Each desk leg stands on one of these; three per desk, 15,000 a year. Datum: middle of the leg's lower edge, heights measured downward.

The leg is a 25 mm board, 348 mm long, 364 mm with its edging. Four pan-head screws, 5.5 x 76 mm, go up into it at ±64 and ±128 mm along its length and need 54 mm in the board; their heads are 10.5 mm across and 4.6 mm high.

Two bought M8 glides stand on the floor, 39 mm below the leg when run fully in. Pad and collar take 9 mm of that; the stem is 22 mm long. Each runs in a brass insert, 12.7 mm long overall, with a 12.7 x 1.3 mm head and a 10.1 mm knurl, set hot in a 9.6 mm hole.

One glide may have to take 650 N. Floors are dry, but get mopped.

The glide leaves 30 mm of height. I make the foot an ABS moulding open underneath, 425 x 75 mm, with a 3 mm wall. Ribs are 2 mm thick at the root, so that they sink less into the crown, and draft is 0.6 degrees.

The crown has a flat 29 mm wide, which seats the 25 mm leg. The glides stand 350 mm apart, under the leg's ends, so the load passes almost straight down.

Each insert sits in a 20.2 mm boss, which leaves about 5 mm of ABS round the knurl. Its head lies on the boss's end: 650 N on that ring is 12 MPa. The bore runs on above the insert, so the stem can go fully in.

The screw bosses end 8 mm above the rim. That gives the 54 mm of grip and keeps the heads 3 mm inside.

CAD program (FreeCAD, mm):

```python
"""Foot. The origin is the middle of the rim's plane, 30 mm below the leg's lower edge; z points up, x along the leg."""

import FreeCAD as App
import Part
from FreeCAD import Vector
from math import radians, tan

FOOT_SPAN, FOOT_W, FOOT_H, FOOT_RIM, FOOT_CROWN, FOOT_BULGE = 350, 75, 30, 5, 29, 2
FOOT_WALL, RIB_T, RIB_Y = 3, 2, 14.5
FOOT_SCREWS, SCREW_BOSS, SCREW_HOLE, SCREW_SEAT = (-128, -64, 64, 128), 11.5, 5.8, 8
INSERT_HOLE, INSERT_KNURL, INSERT_L = 9.6, 10.1, 12.7  # headed M8 heat-set insert
INSERT_HEAD_H = 1.3
GLIDE_BOSS = 2 * INSERT_KNURL
STEM_D = 8
DRAFT = 0.6
SLOPE = tan(radians(DRAFT))


def foot_hull(inset=0):
    x = FOOT_SPAN / 2
    bottom = Vector(x, 0, 0)
    top = Vector(x, 0, FOOT_H - inset)
    crown = Vector(x, FOOT_CROWN / 2 - inset / 3, FOOT_H - inset)
    shoulder = Vector(x, FOOT_W / 2 - inset - FOOT_RIM * tan(radians(2)), FOOT_RIM - inset / 3)
    rim = Vector(x, FOOT_W / 2 - inset, 0)
    chord = shoulder - crown
    outward = Vector(0, -chord.z, chord.y).normalize()
    bulge = (crown + shoulder) * 0.5 + outward * FOOT_BULGE

    half = Part.Face(
        Part.Wire(
            [
                Part.LineSegment(bottom, top).toShape(),
                Part.LineSegment(top, crown).toShape(),
                Part.Arc(crown, bulge, shoulder).toShape(),
                Part.LineSegment(shoulder, rim).toShape(),
                Part.LineSegment(rim, bottom).toShape(),
            ]
        )
    )
    end = half.revolve(bottom, Vector(0, 0, -1), 180)
    bar = half.extrude(Vector(-FOOT_SPAN, 0, 0))
    return bar.multiFuse(
        [
            bar.mirror(Vector(0, 0, 0), Vector(0, 1, 0)),
            end,
            end.mirror(Vector(0, 0, 0), Vector(1, 0, 0)),
        ]
    ).removeSplitter()


def drafted_rib(length):
    """Rib along x, centred on the origin, thinner towards the rim."""
    x = -length / 2
    upper = RIB_T / 2
    lower = upper - ceiling * SLOPE
    section = Part.makePolygon(
        [
            Vector(x, -lower, 0),
            Vector(x, lower, 0),
            Vector(x, upper, ceiling),
            Vector(x, -upper, ceiling),
            Vector(x, -lower, 0),
        ]
    )
    return Part.Face(section).extrude(Vector(length, 0, 0))


def cones(places, z, r_bottom, r_top, height):
    return [Part.makeCone(r_bottom, r_top, height, Vector(x, y, z)) for x, y in places]


ceiling = FOOT_H - FOOT_WALL
glides = [(x, 0) for x in (-FOOT_SPAN / 2, FOOT_SPAN / 2)]
screws = [(x, 0) for x in FOOT_SCREWS]

rib = drafted_rib(FOOT_SPAN + FOOT_W)
along = [rib.translated(Vector(0, y, 0)) for y in (-RIB_Y, RIB_Y)]
rib = drafted_rib(FOOT_W).rotated(Vector(0, 0, 0), Vector(0, 0, 1), 90)
across = [rib.translated(Vector(x, y, 0)) for x, y in [(0, 0)] + screws + glides]

pockets = foot_hull(FOOT_WALL)  # between the ribs
for ribs in (along, across):
    pockets = pockets.cut(ribs)

foot = foot_hull().cut(pockets)
for places, d, z in ((screws, SCREW_BOSS, SCREW_SEAT), (glides, GLIDE_BOSS, INSERT_HEAD_H)):
    length, width = 2 * RIB_T, 2 * RIB_Y - RIB_T
    foot = foot.cut(
        [
            Part.makeBox(length, width, z, Vector(x - length / 2, y - width / 2, 0))
            for x, y in places
        ]
    )
    foot = foot.multiFuse(cones(places, z, d / 2, d / 2 + (ceiling - z) * SLOPE, ceiling - z))
    foot = foot.removeSplitter()
for places, d, depth in ((screws, SCREW_HOLE, FOOT_H), (glides, STEM_D + 1, ceiling)):
    foot = foot.cut(cones(places, 0, d / 2 + depth * SLOPE, d / 2, depth))
foot = foot.cut(
    [Part.makeCylinder(INSERT_HOLE / 2, INSERT_L + 1.5, Vector(x, y, 0)) for x, y in glides]
)

result = foot.removeSplitter()
Part.show(result)
```
